On each wheel of a small crawler's tracks, a toothed ring has to mesh with a perforated steel band 0.15 mm thick. The ring is clamped between two plastic wheel halves of 120 mm tread diameter, which have 81.9 mm spigots and four M4 bolts on a 94 mm circle. The band lies on the tread. Its holes are 4.8 mm along the band and 6.2 across, with corner radii of 1.5 mm, at a pitch of 23.59 mm, which makes sixteen round the wheel, and each has a pocket over it that ends 1.2 mm above the tread. Peak torque is 17 Nm, of which friction between band and tread carries 120 N. Sand and seawater are constant, and the tooth mustn't cut the band. We need 16 a year.

At a 60 mm radius, 17 Nm is 283 N. Friction takes 120, so one tooth may have to pass 163 N into a band 0.15 mm thick. A tooth 3 mm wide then presses the hole's edge with 163/(3 × 0.15) = 362 MPa. Soft 316 can bed in at that peak, so wear is to be tested. The ring is 3 mm sheet, laser-cut, and tumbled to take off the sharp edges.

Each tooth is 4.4 mm wide at the tread, which leaves 0.4 mm in the hole, with 15° flanks and 0.5 mm tip radii so that it enters and leaves freely. It stands 1.1 mm high, inside the 1.2 mm pocket. The root circle is 119.4 mm, 0.3 under the tread, so the band rests on the wheel and not on steel edges.

The middle is cut out to 108 mm, except for four 10 mm lugs that reach in to 82 mm, where the spigots centre them, and take the bolts.

CAD program (build123d, mm):

```python
"""Sprocket. Its teeth stand in the band's holes, and bear on their straight edges; its root lies under the wheel's lands."""

import math
from build123d import *

WHEEL_D = 120
RIM_BORE = 108
WHEEL_SCREW_HOLE = 4.1
PINS, PIN_W, PIN_H, PIN_FLANK, PIN_TIP_R = 16, 4.4, 1.1, 15, 0.5  # the sprocket's teeth, from the wheel's tread up
PIN_PHASE = 0.25  # a share of the pitch
SPROCKET_T, SPROCKET_ROOT, SPROCKET_SEAT, SPROCKET_CIRCLE, SPROCKET_LUG = 3, 119.4, 82, 94, 10


def polar(radius, angle):
    return Vector(radius * math.cos(math.radians(angle)), radius * math.sin(math.radians(angle)))


def circle_of(diameter, count, start=0):
    return [Pos(polar(diameter / 2, start + 360 * k / count)) for k in range(count)]


def square_of(diameter):
    return circle_of(diameter, 4, 45)


SPROCKET_BOLTS = square_of(SPROCKET_CIRCLE)

foot = PIN_W + 2 * math.tan(math.radians(PIN_FLANK))
with BuildPart() as ring:
    with BuildSketch() as outline:
        Circle(SPROCKET_ROOT / 2)
        with PolarLocations(WHEEL_D / 2 - 1, PINS, 360 * PIN_PHASE / PINS):
            Trapezoid(foot, PIN_H + 1, 90 - PIN_FLANK, rotation=-90, align=(Align.CENTER, Align.MIN))
        fillet([corner for corner in outline.vertices() if Vector(corner).length > WHEEL_D / 2], PIN_TIP_R)
        Circle(RIM_BORE / 2, mode=Mode.SUBTRACT)
        with PolarLocations(0, len(SPROCKET_BOLTS), 45):
            Rectangle(RIM_BORE / 2 + 1, SPROCKET_LUG, align=(Align.MIN, Align.CENTER))
        Circle(SPROCKET_SEAT / 2, mode=Mode.SUBTRACT)
    extrude(amount=SPROCKET_T / 2, both=True)
    with Locations(SPROCKET_BOLTS):
        Hole(WHEEL_SCREW_HOLE / 2)

result = ring.part
```
